In our camera gimbal, the roll motor at the back swings an arm that carries the pitch motor at the camera's side. That arm is yours. Origin: where both axes cross; x toward the pitch motor, y to the tail, z up.

The roll shaft is 5 mm, lies on the y axis from y = 40 to y = 32, and has a flat centred at y = 36. A fixed bracket begins at y = 42. The pitch motor's flange face is at x = 24.5, with the motor outboard. Its nose, 15.96 across, points inward along the x axis; its M2 threads are at y = 11, z = ±4, for screws 8 long.

The camera sweeps a radius of 31 about the pitch axis up to x = 6.5. Its hub reaches x = 14.5. Motor and camera weigh about 160 g, or 12 N in a hard landing; roll torque is 0.05 N m at most. The motor's leads must be tied along the arm. 2,000 a year, dry use.

The two motor seats must be square to each other, or the horizon drifts as the camera tilts. One piece of milled 6061-T6 gives that without a joint.

From the shaft the arm runs sideways, slants forward at 34 degrees to the roll axis and ends in a flat eye. The slant is shorter and lighter than a square corner, and the crossbar's front face at y = 32 stays outside the camera's sweep.

The slanting part is 5.5 mm thick and 13 high, upright because the load is. Even with the full lever to the shaft, 12 N x 36 mm = 430 N mm, bending gives only about 3 MPa. The load acts on the roll axis, 27 mm beside the slant's middle line, so it also twists the slant: 12 N x 27 mm = 324 N mm, or about 3 MPa in shear. Together that stays under 10 MPa, and 6061-T6 yields at about 275. The eye is 20 mm high, with a 16 mm bore that centres the motor's nose.

The shaft's bore is 8 mm long, in a 13 mm round boss, and a set screw from below bears on the flat. The slim slant takes a cable tie for the leads. A shallow groove runs along its top, and there is a small recess in the top of the eye.

The model, in CadQuery:

```python
"""Roll arm."""

import math
import cadquery as cq

LEAD_IN = 0.3  # the chamfer at the mouth of a close bore
M2_CLEAR = 2.2
ROLL_FACE, PITCH_FACE = 50, 24.5  # pitch motor and camera balance each other about the roll axis
NOSE_D = 16
NOSE_L = 8.5
FLANGE_SCREWS = [(11, 4), (11, -4)]
GIMBAL_STUB = 5  # the diameter of a gimbal motor's shaft
COLLAR_L = 1.5
STUB_L = 8
HUB_FACE = NOSE_L + COLLAR_L  # from a motor's flange to the link that it turns
EYE_D, EYE_RECESS = 20, (3.2, 6.5, 0.8)
ROLL_ARM_T, ROLL_ARM_H, ROLL_ARM_BACK = 5.5, 13, ROLL_FACE - HUB_FACE
ROLL_ARM_KNEE, ROLL_ARM_SLANT, EYE_NECK = 9, 34, (8, 13)  # where the slant begins, and its angle; where the eye narrows to the arm
SLANT_GROOVE = (6, 23, 2.5, 1.5)  # along its top: from, to, width, depth

inner = PITCH_FACE - ROLL_ARM_T
slope, inner_knee = 1 / math.tan(math.radians(ROLL_ARM_SLANT)), ROLL_ARM_KNEE - ROLL_ARM_T / math.cos(math.radians(ROLL_ARM_SLANT))
(wide, long, deep), (start, end, groove_w, groove_deep) = EYE_RECESS, SLANT_GROOVE

plan = (
    cq.Workplane("XY")
    .polyline([
        (0, ROLL_ARM_BACK),
        (0, ROLL_ARM_BACK - STUB_L),
        (inner_knee + STUB_L / slope, ROLL_ARM_BACK - STUB_L),
        (inner, ROLL_ARM_BACK - (inner - inner_knee) * slope),
        (inner, -EYE_D / 2),
        (PITCH_FACE, -EYE_D / 2),
        (PITCH_FACE, ROLL_ARM_BACK - (PITCH_FACE - ROLL_ARM_KNEE) * slope),
        (ROLL_ARM_KNEE, ROLL_ARM_BACK),
    ])
    .close()
    .extrude(EYE_D / 2, both=True)
    .edges("|Z")
    .filter(lambda e: e.Center().x > 1 and e.Center().y > 0)
    .fillet(4.5)
)

side = (
    cq.Workplane("YZ")
    .moveTo(0, EYE_D / 2)
    .lineTo(EYE_NECK[0], EYE_D / 2)
    .lineTo(EYE_NECK[1], ROLL_ARM_H / 2)
    .lineTo(ROLL_FACE, ROLL_ARM_H / 2)
    .lineTo(ROLL_FACE, -ROLL_ARM_H / 2)
    .lineTo(EYE_NECK[1], -ROLL_ARM_H / 2)
    .lineTo(EYE_NECK[0], -EYE_D / 2)
    .lineTo(0, -EYE_D / 2)
    .threePointArc((-EYE_D / 2, 0), (0, EYE_D / 2))
    .close()
    .extrude(2 * PITCH_FACE, both=True)
    .edges("|X")
    .filter(lambda e: 1 < e.Center().y < ROLL_FACE - 1)
    .fillet(4.5)
)

back = cq.Workplane("XZ", origin=(0, ROLL_ARM_BACK, 0))
flange = cq.Workplane("YZ", origin=(PITCH_FACE, 0, 0))

arm = plan.intersect(side).union(back.circle(ROLL_ARM_H / 2).extrude(STUB_L))

arm = (
    arm.cut(flange.circle(NOSE_D / 2).extrude(-ROLL_ARM_T))
    .edges(cq.selectors.NearestToPointSelector((PITCH_FACE, 0, 0)))
    .chamfer(LEAD_IN)
)
arm = arm.cut(flange.pushPoints(FLANGE_SCREWS).circle(M2_CLEAR / 2).extrude(-ROLL_ARM_T))

recess = (
    cq.Workplane("XY", origin=(inner + ROLL_ARM_T / 2, long / 2, EYE_D / 2 - deep))
    .rect(wide, long)
    .extrude(deep)
    .edges("|Z")
    .fillet(1.5)
)
arm = arm.cut(recess)

groove = (
    cq.Workplane("XY", origin=(ROLL_ARM_KNEE, ROLL_ARM_BACK, ROLL_ARM_H / 2))
    .transformed(rotate=(0, 0, ROLL_ARM_SLANT - 90))  # on the arm's outer face, with x along the slant
    .center((start + end) / 2, -ROLL_ARM_T / 2)
    .slot2D(end - start + groove_w, groove_w)
    .extrude(-groove_deep)
)
arm = arm.cut(groove)

arm = (
    arm.cut(back.circle(GIMBAL_STUB / 2).extrude(STUB_L))
    .edges(cq.selectors.NearestToPointSelector((0, ROLL_ARM_BACK, 0)))
    .chamfer(LEAD_IN)
)
arm = arm.cut(cq.Workplane("XY").center(0, ROLL_ARM_BACK - STUB_L / 2).circle(3 / 2).extrude(-EYE_D))

result = arm
```
